A robot's waist ends its travel against an upright steel pin in the base, and this piece keeps that pin from lifting out. Heights count from a machined pad, 72 mm long radially and 62 wide, whose middle is 176 mm from the waist axis. The pin stands at 163 mm. It slides in the base below the pad, is 34.04 mm thick above it, and steps out to 36 mm at a height of 43. An M12 thread waits in the pad at 199 mm. Rubber buffers sweep past 46 mm above the pad, out to a radius of 177 mm; blocks stand 36 mm to each side from 196 to 209 mm. The pin itself takes the 31 kN blow into the base. We need 300 a year, for indoor use.

The blow goes down the pin, so this is a keeper and C45 is strong enough. It is a plain block, milled from bar in two set-ups.

The pin is pressed into a 34 mm bore: 0.04 mm of interference over 43 mm of length. The top lies at 43 mm, where it meets the pin's step and still passes 3 mm under the buffers. The body is 58 mm wide, which leaves 12 mm beside the bore; the thinnest wall round the bore, at the inner end, is 5 mm.

Toward the screw the block narrows to 36 mm, which leaves 18 mm to each side block. The buffers don't reach beyond 177 mm, so from 186 mm outward the top can rise to 46. That gives room for a counterbore 13 mm deep, which hides the 12 mm screw head and leaves 33 mm clamped under it. Paint protects the outside.

The part in FreeCAD (millimetres):

```python
"""Stop bracket. The origin lies on the waist axis, 160 below the pad; x runs out through the pin and the screw, z up."""

import math
import FreeCAD as App
import Part
from FreeCAD import Vector

CLEARANCE = {3: 3.4, 4: 4.5, 5: 5.5, 6: 6.6, 8: 9, 10: 11, 12: 13.5}
COUNTERBORE = {3: 6.5, 4: 8, 5: 10, 6: 11, 8: 15, 10: 18, 12: 20}

STOP_SEAT_TOP = 160
STOP_HEAD, STOP_BODY = (186, 212, 36, 206), (141, 190, 58, 203)  # x from, x to, width, top
STOP_POST_X = 163
STOP_SHANK = 34  # pressed in the bracket, sliding in the base
STOP_BOLT = (Vector(199, 0, STOP_SEAT_TOP), 12, 33)  # place on the joint face, thread, clamped thickness
STOP_SHANK_LEAD = 0.3


def outline(points, z):
    """A polygon; a third number rounds that corner."""
    corners = [Vector(x, y, z) for x, y, _ in points]
    arcs = []
    for i, (_, _, radius) in enumerate(points):
        corner = corners[i]
        back = (corners[i - 1] - corner).normalize()
        ahead = (corners[(i + 1) % len(corners)] - corner).normalize()
        half = back.getAngle(ahead) / 2
        reach = radius / math.tan(half)
        middle = (back + ahead).normalize() * (radius / math.sin(half) - radius)
        arcs.append((corner + back * reach, corner + middle, corner + ahead * reach))
    edges = []
    for i, arc in enumerate(arcs):
        edges.append(Part.LineSegment(arcs[i - 1][2], arc[0]).toShape())
        edges.append(Part.Arc(*arc).toShape())
    return Part.Face(Part.Wire(edges))


def cleared(shape, bolt, sunk):
    """The clearance hole for a screw, with a counterbore of that depth."""
    at, d, grip = bolt
    shape = shape.cut(Part.makeCylinder(CLEARANCE[d] / 2, grip + sunk, at))
    return shape.cut(Part.makeCylinder(COUNTERBORE[d] / 2, sunk, at + Vector(0, 0, grip)))


def bored(shape, x, d, bottom, top, lead):
    shape = shape.cut(Part.makeCylinder(d / 2, top - bottom, Vector(x, 0, bottom)))
    return shape.cut(Part.makeCone(d / 2, d / 2 + lead, lead, Vector(x, 0, top - lead)))


def stop_plan():
    (head, end, narrow, _), (start, shoulder, wide, _) = STOP_HEAD, STOP_BODY
    half = [(start, wide / 2, 2), (shoulder, wide / 2, 2), (shoulder, narrow / 2, 7), (end, narrow / 2, 2)]
    return outline([(x, -y, r) for x, y, r in half] + half[::-1], STOP_SEAT_TOP)


bracket = stop_plan().extrude(Vector(0, 0, STOP_HEAD[3] - STOP_SEAT_TOP))
bracket = bracket.cut(Part.makeBox(STOP_HEAD[0], 100, STOP_HEAD[3] - STOP_BODY[3], Vector(0, -50, STOP_BODY[3])))
bracket = cleared(bracket, STOP_BOLT, sunk=STOP_HEAD[3] - STOP_SEAT_TOP - STOP_BOLT[2])
bracket = bored(bracket, STOP_POST_X, STOP_SHANK, STOP_SEAT_TOP, STOP_BODY[3], lead=STOP_SHANK_LEAD)

result = bracket.removeSplitter()
Part.show(result)
```
